Dirty water leaves a robot's squeegee through this fitting. The squeegee's top plate has a 32 mm hole; take its centre at the plate's top as the datum, y rearward. Two M4 threads sit at x = ±32, y = −1. A suction hose with a 38 mm cuff comes straight down to it, centred at y = −14, and its end should be about 55 mm above the plate. The hose is pushed on by hand, and must not creep off as the squeegee lifts and swings; 12 kPa of suction pulls the joint together. Another plate lies round the fitting: it leaves a gap 88 mm wide, closed in front at y = −27 and open to the rear. Grit, detergent and knocks are normal. One per machine, 300 a year.

The hose hangs 14 mm ahead of the hole, so the passage has to lean. A leaning tube on a flange would need a split mould with a cranked core. At 300 a year I print it in PA12 powder instead, which needs no tool and stands knocks and detergent.

Measured level, the bore is 32 mm all the way, to match the hole, so there is no step for grit to settle on. The tube is 38 mm outside, with a 3 mm wall. It shifts by 14 mm over 28 mm of height and then runs straight for 23 mm to take the cuff. A low bead, 39.2 mm across, stretches the cuff and keeps it from creeping.

The flange is 80 × 44 mm and 5 mm thick. It fits the gap with 4 mm on each side, and two M4 screws hold it down.

The part in CadQuery (millimetres):

```python
"""Hose neck, in the machine's coordinates: the centre of the plate's hole, at the plate's top, is at (0, 408, 49)."""

import cadquery as cq

PLATE_T = 4
BEAM_Z = 45
BEAM_TOP = BEAM_Z + PLATE_T
NECK_Y = 408
HOSE_Y = 394
HOSE_BORE = 38
NECK_SCREWS = [(-32, 407), (32, 407)]


def bead(spot, z):
    """The ridge on a spigot over which a hose's cuff is stretched."""
    r = HOSE_BORE / 2
    return (
        cq.Workplane("XZ", origin=(*spot, z))
        .polyline([(0, -3), (r - 0.1, -3), (r + 0.6, 0), (r - 0.1, 3), (0, 3)])
        .close()
        .revolve(360, (0, 0), (0, 1))
    )


def neck(d):
    wires = [cq.Wire.makeCircle(d / 2, cq.Vector(0, y, z), cq.Vector(0, 0, 1)) for y, z in stations]
    return cq.Workplane(obj=cq.Solid.makeLoft(wires, True))


stations = ((NECK_Y, BEAM_TOP), (NECK_Y, BEAM_TOP + 5), (HOSE_Y, 82), (HOSE_Y, 105))

plate = (
    cq.Workplane("XY", origin=(0, NECK_Y, BEAM_TOP))
    .rect(80, 44)
    .extrude(5)
    .edges("|Z")
    .fillet(12)
)
screw_holes = (
    cq.Workplane("XY", origin=(0, 0, BEAM_TOP))
    .pushPoints(NECK_SCREWS)
    .circle(4.5 / 2)
    .extrude(5)
)

result = (
    plate
    .union(neck(HOSE_BORE))
    .union(bead((0, HOSE_Y), 98))
    .cut(neck(32))
    .cut(screw_holes)
)
```
